A servo motor's rear end carries bearing, brake, encoder and cable socket (3,000 a year; 400 N radial, 45 Nm, 110 °C, spray). Rearward from its joint face, in mm: the body, bored 140.4 and open for 25.5 forward, has M6 threads at (±67.5, ±40) and a dowel at (40, -67.5); the Ø62 x 16 bearing starts at 16, a 3 high spring behind; the Ø116 brake ends at 18, with a Ø73 bore, M5 threads on Ø88 at 30, 150 and 270°, and headers on Ø87 at 179, 211 and 345° for plugs fitted last; encoder (Ø58, sunk 10, M3 on Ø66 at the brake's angles) and cover (Ø126, M4 on Ø116 at 60, 120, 240 and 300°) seat at 49. On top, 22.5 back and 76.5 up, sits a 39 square plate (Ø34 spigot, M4 on 30 square, Ø17 hole for leads and earth); M10 screws pass the corners on Ø165.

So many seats on one axis call for a casting that is turned from both sides. A356 in a gravity die suits the volume, with one slide for the socket's pad.

The bearing bore is 62.02, so the outer ring can slide under its spring. Hot aluminium loosens it further, so a 65.2 mm groove takes an O-ring that keeps the ring from creeping. The outside of the same boss, 73 mm across, centres the brake.

The brake seats on three 16 mm posts tied to the wall by ribs. Its screws come from behind, in 7 mm deep counterbores that put an M5 head 2 mm below the cover's seat. Of three curved windows, 10 mm wide, two let the plugs go in after the housing is on, and the top one passes the socket's leads.

The corners are recessed like a mounting-screw channel, with an 8 mm root radius. A separate M4 thread inside, on a faced boss, takes the earth lead.

The part in build123d (millimetres):

```python
"""Rear housing. z = 0 is the joint face, +Z points to the rear and +Y up.

Places and angles are as seen from behind, with +X to the right and angles from +X toward +Y.
"""

from functools import cache
from math import cos, radians, sin, tan
from build123d import *

frame = 150
half = frame / 2
flange_t = 15.5
screw_far, screw_near = 67.5, 40
notch_r = 7
wall_draft, core_draft = 1, 2.5
stock = 1.1
riser_floor = 3  # shuts the middle of a gravity casting under its riser, and is drilled out
rib_w = 5
flat_w, flat_chamfer, recess_corner, recess_r = 90, 3, 50, 8
housing_l = 187.5
seam_at = flange_t + housing_l
rear_register = 140.4
register_l = 8
register_play, register_wall = 0.08, 4
groove_w = 2.7
groove_depth = 1.55
groove_from = 2.5
dowel_hole = 4.1
dowel_depth = 6.5
rear_l, rear_crown, rear_slope_w, rear_draft, rear_notch_depth, rear_edge_r = 48.5, 3, 19, 0.7, 5, 2.5
rear_floor, cover_seat = 45, 49
pad_w, pad_h, pad_blend, socket_at = 39, 1.5, 0.6, 225.5
cover_d = 126
cover_circle = 116
window_w, window_r, window_arc, wall_hole = 10, 44, 44, 52
boss_d, boss_top, post_d, post_sink_d, post_sink = 10, 23, 16, 10, 7
rear_od = 62
rear_w = 16
rear_at = 219
rear_seat_d = rear_od + 0.02
rear_boss_d = 73
rear_boss_start = 14
creep_groove_d, creep_ring_at = rear_od + 3.2, rear_at + rear_w / 2
wave_h = 3
brake_at = 221
brake_circle = 88
brake_angles = (30, 150, 270)
encoder_d = 58
encoder_circle = 66
encoder_sunk = 10
power_window, signal_window, harness_window = 345, 195, 90
adapter_pitch = 30
adapter_spigot_d, adapter_spigot_h, lead_bore, gasket_t, gasket_squeeze = 34, 3, 17, 2, 0.45
adapter_seat = adapter_spigot_h + gasket_t - gasket_squeeze


def polar(r, angle):
    return r * cos(radians(angle)), r * sin(radians(angle))


def turned(point, angle):
    """A point (x, y, ...) turned about the origin."""
    c, s = polar(1, angle)
    return (point[0] * c - point[1] * s, point[0] * s + point[1] * c, *point[2:])


def mirrored(points):
    """Half an outline, and its other half beyond x = 0."""
    return points + [(-p[0], *p[1:]) for p in points[::-1]]


def lean(depth, angle):
    return depth * tan(radians(angle))


rear_screws = [(x, y) for x in (screw_far, -screw_far) for y in (screw_near, -screw_near)]
rear_dowel = (screw_near, -screw_far)
cover_screws = [polar(cover_circle / 2, a) for a in (60, 120, 240, 300)]
earth_screw = cover_screws[1]
brake_screws = [polar(brake_circle / 2, a) for a in brake_angles]
encoder_screws = [polar(encoder_circle / 2, a) for a in brake_angles]
adapter_screws = [turned((adapter_pitch / 2, adapter_pitch / 2), 90 * k) for k in range(4)]
windows = (power_window, signal_window, harness_window)
cover_tap, earth_tap, pad_tap, encoder_tap = (3.3, 11, 9.3), (3.3, 10, 8.5), (3.3, 9.7, 8.2), (2.5, 8.5, 7)


def outline(points, plane=Plane.XY):
    """A closed outline through (x, y) or (x, y, corner radius)."""
    with BuildSketch(plane) as sketch:
        with BuildLine():
            Polyline(*[p[:2] for p in points], close=True)
        make_face()
        for radius in sorted({p[2] for p in points if len(p) > 2}):
            corners = [Vector(p[:2]) for p in points if p[2:] == (radius,)]
            fillet([v for v in sketch.vertices() if any((Vector(v) - c).length < 1e-4 for c in corners)], radius)
    return sketch.sketch


def section(points):
    """A half section through (radius, z), to be revolved about Z."""
    return outline(points, Plane.XZ)


def band(inner_d, outer_d, z0, z1):
    return section([(inner_d / 2, z0), (outer_d / 2, z0), (outer_d / 2, z1), (inner_d / 2, z1)])


@cache
def drilled(d, depth, thread=0, thread_depth=0):
    """The room of a blind hole from z = 0 downward, with the drill's point and, if tapped, its thread."""
    mouth = [(thread / 2, 0), (thread / 2, -thread_depth), (d / 2, -thread_depth)] if thread else [(d / 2, 0)]
    with BuildPart() as hole:
        revolve(section([(0, 0), *mouth, (d / 2, -depth), (0, -depth - lean(d / 2, 20))]), Axis.Z)
    return hole.part


def tapped(thread, tap):
    return drilled(tap[0], tap[1], thread, tap[2])


def from_front(points, z):
    return [Pos(x, y, z) * Rot(180, 0, 0) for x, y in points]


def from_rear(points, z):
    return [Pos(x, y, z) for x, y in points]


def from_top(points, y):
    return [Pos(x, y, z) * Rot(-90, 0, 0) for x, z in points]


def housing_points():
    """The outside, with the same outline as the body: four flats, with a recess in each corner for the mounting bolts."""
    a, b = flat_w / 2, flat_w / 2 + flat_chamfer
    corner = [(half, a, 1), (half - flat_chamfer, b, 1), (recess_corner, recess_corner, recess_r), (b, half - flat_chamfer, 1), (a, half, 1)]
    return [turned(p, 90 * k) for k in range(4) for p in corner]


def notch(centre, angle, flare, z):
    """The seat of a screw head, open toward the side that angle points to."""
    with BuildSketch(Plane.XY.offset(z)) as seat:
        with BuildLine():
            side = polar(notch_r, 90 + flare)
            far = (20, side[1] + lean(20 - side[0], flare))
            ThreePointArc(side, (-notch_r, 0), (side[0], -side[1]))
            Polyline((side[0], -side[1]), (far[0], -far[1]), far, side)
        make_face()
    return Pos(*centre) * Rot(0, 0, angle) * seat.sketch


def register_points(d, foot, way):
    """A register from its foot to its chamfered tip, as (radius, z); way is +1 or -1 along Z."""
    r = (d - register_play) / 2
    return [(r, foot), (r, foot + way * (register_l - 0.8)), (r - 0.5, foot + way * register_l)]


socket_z, pad_top = socket_at - seam_at, half + pad_h
post_top, wave_seat = brake_at - seam_at, rear_at + rear_w + wave_h - seam_at
well_floor, window_floor = cover_seat - encoder_sunk - 0.5, rear_floor - 2.5
creep_groove = creep_ring_at - seam_at - groove_w / 2, creep_ring_at - seam_at + groove_w / 2


@cache
def rear_housing_casting():
    """As cast, with stock on all faces that fit. The die parts at the joint face, and a slide forms the socket's pad."""
    end, ring_end, core_top = rear_l + rear_crown, -register_l - stock, cover_seat + stock - riser_floor
    ring_in, bearing_r, boss_r = rear_register / 2 - register_wall, rear_od / 2 - stock, rear_boss_d / 2 + stock
    with BuildPart() as housing:
        extrude(outline(housing_points(), Plane.XY.offset(-stock)), amount=end + stock, taper=rear_draft)  # draft
        # The end rises from the rounded edges of the four flats toward the cover
        slope = [(half + 1, -10), (half + 0.1 - lean(rear_l, rear_draft), rear_l, rear_edge_r), (half - rear_slope_w, end)]
        for plane in (Plane.XZ, Plane.YZ):
            extrude(outline(mirrored(slope), plane), amount=frame, both=True, mode=Mode.INTERSECT)
        revolve(band(0, cover_d - 2 * stock, cover_seat + stock, end + 1), Axis.Z, mode=Mode.SUBTRACT)
        revolve(section([(0, -stock), (rear_register / 2 + stock + 0.3, -stock), (rear_register / 2 + stock, ring_end), (0, ring_end)]), Axis.Z)
        with BuildSketch(Plane.ZX.offset(half - 2)):
            with Locations((socket_z, 0)):
                RectangleRounded(pad_w + 0.2, pad_w + 0.2, 0.8)
        extrude(amount=2 + pad_h + stock, taper=core_draft)
        fillet(housing.edges(Select.LAST).filter_by(lambda e: e.bounding_box().max.Y < half and abs(e.center().X) < pad_w / 2 + 1), pad_blend)
        for x, y in rear_screws:
            corner = (0 if x > 0 else 180) + (45 if x * y > 0 else -45)
            extrude(notch((x, y), corner, 0, rear_l - rear_notch_depth), amount=10, dir=(0, 0, 1), taper=-core_draft, mode=Mode.SUBTRACT)
        # Brake room, bearing boss, brake posts on their ribs, and bosses for the cover
        revolve(section([(0, ring_end), (ring_in, ring_end), (ring_in - 1.5, rear_floor, 2), (boss_r + 1, rear_floor, 1.5), (boss_r, rear_boss_start - stock),
                         (0, rear_boss_start - stock)]), Axis.Z, mode=Mode.SUBTRACT)
        for angle in brake_angles:
            with BuildSketch(Plane.XY.offset(post_top - stock)):
                with Locations(polar(brake_circle / 2, angle)):
                    Circle(post_d / 2)
            extrude(amount=rear_floor - post_top + stock + 1, taper=-wall_draft * 1.5)
            with BuildSketch(Plane.XY.offset(post_top + 2)):
                with Locations(polar(ring_in - 10, angle)):
                    Rectangle(22, rib_w, rotation=angle)
            extrude(amount=rear_floor - post_top - 1, taper=-wall_draft * 1.5)
        for angle in (60, 120, 240, 300):
            with BuildSketch(Plane.XY.offset(boss_top - stock)):
                with Locations(polar(cover_circle / 2 + 4.5, angle)):
                    SlotOverall(boss_d + 9, boss_d, rotation=angle)
            extrude(amount=rear_floor - boss_top + stock + 1, taper=-wall_draft * 1.5)
        revolve(section([(0, 0), (bearing_r, 0), (bearing_r, rear_boss_start - stock), (bearing_r - 0.9, wave_seat - stock, 0.8),
                         (wall_hole / 2 - stock, wave_seat - stock), (wall_hole / 2 - stock - 0.6, core_top, 1.5), (0, core_top)]), Axis.Z, mode=Mode.SUBTRACT)
    return housing.part


end = rear_l + rear_crown
with BuildPart() as housing:
    add(rear_housing_casting())
    # Joint face, register and O-ring groove
    revolve(section([(frame, 0), *register_points(rear_register, 0, -1), (60, -register_l), (60, -12), (frame, -12)]), Axis.Z, mode=Mode.SUBTRACT)
    revolve(band(rear_register - 2 * groove_depth, frame, -groove_from - groove_w, -groove_from), Axis.Z, mode=Mode.SUBTRACT)
    # Sliding seat of the bearing with the groove of the O-ring that keeps it from creeping, and the brake's pilot and seat
    revolve(section([(0, 10), (58.5, 10), (58.5, post_top), (rear_boss_d / 2, post_top), (rear_boss_d / 2, rear_boss_start + 0.5),
                     (rear_boss_d / 2 - 0.5, rear_boss_start), (rear_od / 2 + 0.5, rear_boss_start), (rear_seat_d / 2, rear_boss_start + 0.8),
                     (rear_seat_d / 2, wave_seat), (wall_hole / 2, wave_seat), (wall_hole / 2, end), (0, end)]), Axis.Z, mode=Mode.SUBTRACT)
    revolve(band(0, creep_groove_d, *creep_groove), Axis.Z, mode=Mode.SUBTRACT)
    # Registers of encoder and cover
    revolve(section([(0, well_floor), (encoder_d / 2, well_floor), (encoder_d / 2, cover_seat - 0.5), (encoder_d / 2 + 0.5, cover_seat),
                     (cover_d / 2, cover_seat), (cover_d / 2, end + 1), (0, end + 1)]), Axis.Z, mode=Mode.SUBTRACT)
    with Locations(*from_rear(rear_screws, rear_l)):
        Hole(3.3, rear_l + 1)
    with Locations(*from_front([rear_dowel], 0)):
        add(drilled(dowel_hole, dowel_depth), mode=Mode.SUBTRACT)
    # Under the cover: the brake's screws, and three windows for the plugs and their leads
    with Locations(*from_rear(brake_screws, cover_seat)):
        CounterBoreHole(2.75, post_sink_d / 2, post_sink, cover_seat - post_top)
    with BuildSketch(Plane.XY.offset(window_floor)):
        for angle in windows:
            with BuildLine(mode=Mode.PRIVATE):
                middle = CenterArc((0, 0), window_r, angle - window_arc / 2, window_arc)
            SlotArc(middle, window_w)
    extrude(amount=cover_seat - window_floor, mode=Mode.SUBTRACT)
    with Locations(*from_front([earth_screw], boss_top)):
        Cylinder(boss_d / 2, 4, align=(Align.CENTER, Align.CENTER, Align.MIN), mode=Mode.SUBTRACT)
        add(tapped(4, earth_tap), mode=Mode.SUBTRACT)
    with Locations(*from_rear(cover_screws, cover_seat)):
        add(tapped(4, cover_tap), mode=Mode.SUBTRACT)
    with Locations(*from_rear(encoder_screws, cover_seat)):
        add(tapped(3, encoder_tap), mode=Mode.SUBTRACT)
    # Seat of the adapter plate and the way for the leads
    with Locations(*from_top([(0, socket_z)], pad_top)):
        Box(pad_w + 4, pad_w + 4, 4, align=(Align.CENTER, Align.CENTER, Align.MIN), mode=Mode.SUBTRACT)
        CounterBoreHole(lead_bore / 2, adapter_spigot_d / 2, adapter_seat, 14)
    with Locations(*from_top([(x, socket_z + z) for x, z in adapter_screws], pad_top)):
        add(tapped(4, pad_tap), mode=Mode.SUBTRACT)

result = housing.part
```
